- Upper half of a toggle that snaps a circuit breaker's contacts shut. Two links work side by side in each breaker: 40,000 a year.
- Datum: the axis of the rivet that hangs the link from a swinging cradle. The rivet's tenon is 4.4 mm across and is upset on the link's outer face.
- The 6 mm knee pin runs parallel, 28 mm away, and turns in the link.
- With the toggle shut, the link must stop against a hardened 7.9 mm sleeve. The sleeve's centre then lies 12.7 mm towards the knee and 19.5 mm to the side. This is 2° before the toggle's pins line up, so that it can always fold.
- Across the breaker there is room from 2 mm (cradle) to 7.4 mm (lower link) from the middle plane.
- Compression: the cradle presses its latch with 300 N at 52 mm, and the rivet sits at 20 mm, so 300 × 52 / 20 / 2 = 390 N a link.
- 8,000 operations, greased.

The link has to carry 390 N between two pins and stop the toggle at a set angle. I blank it from 3 mm DC01 sheet and zinc it. The rivet's tenon presses on its hole with 390 / (4.4 × 3) = 30 MPa, which mild steel bears easily.

The stop is a nose on the link's own edge. It reaches 15.6 mm from the line of the holes, which is the sleeve's 19.5 mm less its radius. An error of 0.1 mm there, 12.7 mm from the rivet, turns the link by 0.45°, so the 2° margin survives ordinary blanking. The nose ends in a flat about 5 mm long, so the sleeve meets a face and not a corner.

The knee hole is 6.1 mm, free on the pin. The eye leaves 3.1 mm of metal round it, about the sheet's thickness, which pierces cleanly. The rivet hole is 4.5 mm. The link is flat, so one blank serves both sides.

CAD program (FreeCAD, mm):

```python
"""Upper link. From the cradle along x to the knee. Its nose meets the cradle's sleeve just short of dead centre."""

from math import atan2, cos, degrees, dist, radians, sin, tan

import FreeCAD as App
import Part
from FreeCAD import Vector

ARM_AT = (3, 25)
CRADLE_AT = (19, 68)
HANGER_AT = (-1, 80)
SHORT_OF_CENTRE = 2
UPPER_L = 28
UPPER_T = 3
HOLE = 6.1
EYE_R = 6.2
SLEEVE_D = 5 / 16 * 25.4
TENON_D = 4.4


def toward(p, length, angle):
    return p[0] + length * cos(radians(angle)), p[1] + length * sin(radians(angle))


def bearing(p, q):
    return degrees(atan2(q[1] - p[1], q[0] - p[0]))


def turned(p, about, angle):
    return toward(about, dist(about, p), bearing(about, p) + angle)


def less(p, q):
    return p[0] - q[0], p[1] - q[1]


ORIGIN = (0, 0)
UPPER_SHUT = bearing(HANGER_AT, ARM_AT) - SHORT_OF_CENTRE


def outline(*corners):
    """A polygon; a corner's third number is its radius."""
    points = [Vector(x, y, 0) for x, y, radius in corners]
    arcs = []
    for i, (x, y, radius) in enumerate(corners):
        p = points[i]
        back = (points[i - 1] - p).normalize()
        ahead = (points[(i + 1) % len(points)] - p).normalize()
        inward = (back + ahead).normalize()
        half = back.getAngle(ahead) / 2
        setback = radius / tan(half)
        middle = p + inward * (radius / sin(half) - radius)
        arcs.append((p + back * setback, middle, p + ahead * setback))
    edges = []
    for i, (start, middle, end) in enumerate(arcs):
        edges.append(Part.LineSegment(arcs[i - 1][2], start).toShape())
        edges.append(Part.Arc(start, middle, end).toShape())
    return Part.Face(Part.Wire(edges))


def hole(d, place):
    return Part.makeCylinder(d / 2, UPPER_T + 2, Vector(place[0], place[1], -UPPER_T / 2 - 1))


x, y = turned(less(CRADLE_AT, HANGER_AT), ORIGIN, -UPPER_SHUT)
nose = y - SLEEVE_D / 2
profile = outline((-EYE_R, -EYE_R, 6), (UPPER_L + EYE_R, -EYE_R, 6), (UPPER_L + EYE_R, EYE_R, 6), (x + 7, EYE_R, 3), (x + 4, nose, 2),
                  (x - 4, nose, 2), (x - 7, EYE_R, 3), (-EYE_R, EYE_R, 6))
link = profile.translated(Vector(0, 0, -UPPER_T / 2)).extrude(Vector(0, 0, UPPER_T))
link = link.cut(hole(TENON_D + 0.1, ORIGIN))
link = link.cut(hole(HOLE, (UPPER_L, 0)))

result = link
Part.show(result)
```
